On the nose of a crop-spraying drone, a flat deck carries the flight controller, a fan-cooled radio and a satellite receiver, and this cover must keep sun, spray and a garden hose off them; 1,000 a year. Measured from the craft's centre and the deck's top, the units fill x = ±98 from y = -245 to -185, and x = ±36 from there forward to -280, up to 22 mm, a frame beam stands behind from y = -144, reaching forward to -159 at x = ±112, and the deck offers M4 nuts at (±103, -285) and (±120, -190). A strip of 3 mm foam lies under the rim and seals when it is squeezed to 2 mm, and the cover comes off for service.

Sun and weather point to ASA, which keeps its colour without paint, and a thin shell with a curved crown is a moulding job. The wall is about 2 mm, and thickens to 2.4 mm at the four slanted corners.

The outline is a blunt octagon, 228 mm wide and 151 mm long, that ends 3 mm short of the beam. It stands 76 mm high, which leaves more than 40 mm of air above the radio's fan. The flanks lean in by about 3 degrees at the rim and more toward the crown, so the shell draws straight off its core.

The four screw ears stand outside the wall, so no screw hole opens into the sealed room. Under each ear a foot reaches 2 mm down through the foam. The screws pull up on these feet, and the foam is squeezed by a third, not more. The ASA sets the torque: a screw's head bears on about 29 mm² of it, so 0.5 N m, or some 625 N, presses with 21 MPa, under half its yield of about 45 MPa, while 1 N m would come close to it.

The model, in build123d:

```python
"""Canopy. x and y run from the craft's centre; z = 0 is the rim, 2 mm above the deck's top."""

from math import atan, cos, degrees, radians, sin, tan
from build123d import *

CLEAR = {2.5: 2.9, 3: 3.4, 4: 4.5, 5: 5.5}
NOSE_Y, CANOPY_BACK, CANOPY_X, CANOPY_WALL = -298, -147, 114, 2
CANOPY_ROWS = [(0, 0), (18, 1), (36, 3), (52, 7), (64, 14), (72, 24), (76, 36)]  # height, inset
CANOPY_EARS = [(-103, -285), (103, -285), (-120, -190), (120, -190)]
GASKET_GAP = 2
BASE = (Align.CENTER, Align.CENTER, Align.MIN)


def sind(angle):
    return sin(radians(angle))


def cosd(angle):
    return cos(radians(angle))


def tand(angle):
    return tan(radians(angle))


def both_sides(points):
    """The right half of an outline, followed by its mirror image."""
    return [*points, *((-x, y) for x, y in reversed(points))]


def level(z):
    return Plane.XY.offset(z)


def outline(points, radius=0, plane=Plane.XY):
    with BuildSketch(plane) as sketch:
        Polygon(*points, align=None)
        if radius:
            fillet(sketch.vertices(), radius)
    return sketch.sketch


def posts(spots, diameter, start, end, draft=0, mode=Mode.ADD):
    """Round bosses from one height to another, narrowing by their draft."""
    tip = diameter / 2 - abs(end - start) * tand(draft)
    with Locations(*[(x, y, min(start, end)) for x, y in spots]):
        if draft:
            Cone(*((diameter / 2, tip) if end > start else (tip, diameter / 2)), abs(end - start), align=BASE, mode=mode)
        else:
            Cylinder(diameter / 2, abs(end - start), align=BASE, mode=mode)


def holes(spots, diameter, start, end, draft=0):
    posts(spots, diameter, start, end, draft, Mode.SUBTRACT)


def canopy_plan(inset=0, z=0):
    """A blunt octagon; its corners stay round as it shrinks toward the crown."""
    x, front, back, shift = CANOPY_X - inset, NOSE_Y + inset, CANOPY_BACK - inset, 0.7 * inset
    return outline(both_sides([(82 - shift, front), (x, NOSE_Y + 34 + shift), (x, CANOPY_BACK - 26 - shift), (88 - shift, back)]), 20, level(z))


def canopy_form(wall=0):
    """The canopy's outside, or with a wall the room under it."""
    sections = []
    for k, (z, inset) in enumerate(CANOPY_ROWS):
        (z0, inset0), (z1, inset1) = CANOPY_ROWS[max(k - 1, 0)], CANOPY_ROWS[min(k + 1, len(CANOPY_ROWS) - 1)]
        lean = degrees(atan((inset1 - inset0) / (z1 - z0)))
        sections.append(canopy_plan(inset + wall * cosd(lean), z - wall * (sind(lean) if k else 0.5)))
    with BuildPart() as form:
        loft(sections)
    return form.part


def canopy_skin():
    with BuildPart() as skin:
        add(canopy_form())
        posts(CANOPY_EARS, 15, 0, 3, 3)
        posts(CANOPY_EARS, 8.5, 0, -GASKET_GAP, 3)
    return skin.part


with BuildPart() as part:
    add(canopy_skin())
    add(canopy_form(CANOPY_WALL), mode=Mode.SUBTRACT)
    holes(CANOPY_EARS, CLEAR[4] + 0.2, -GASKET_GAP, 3, 1)

result = part.part
```
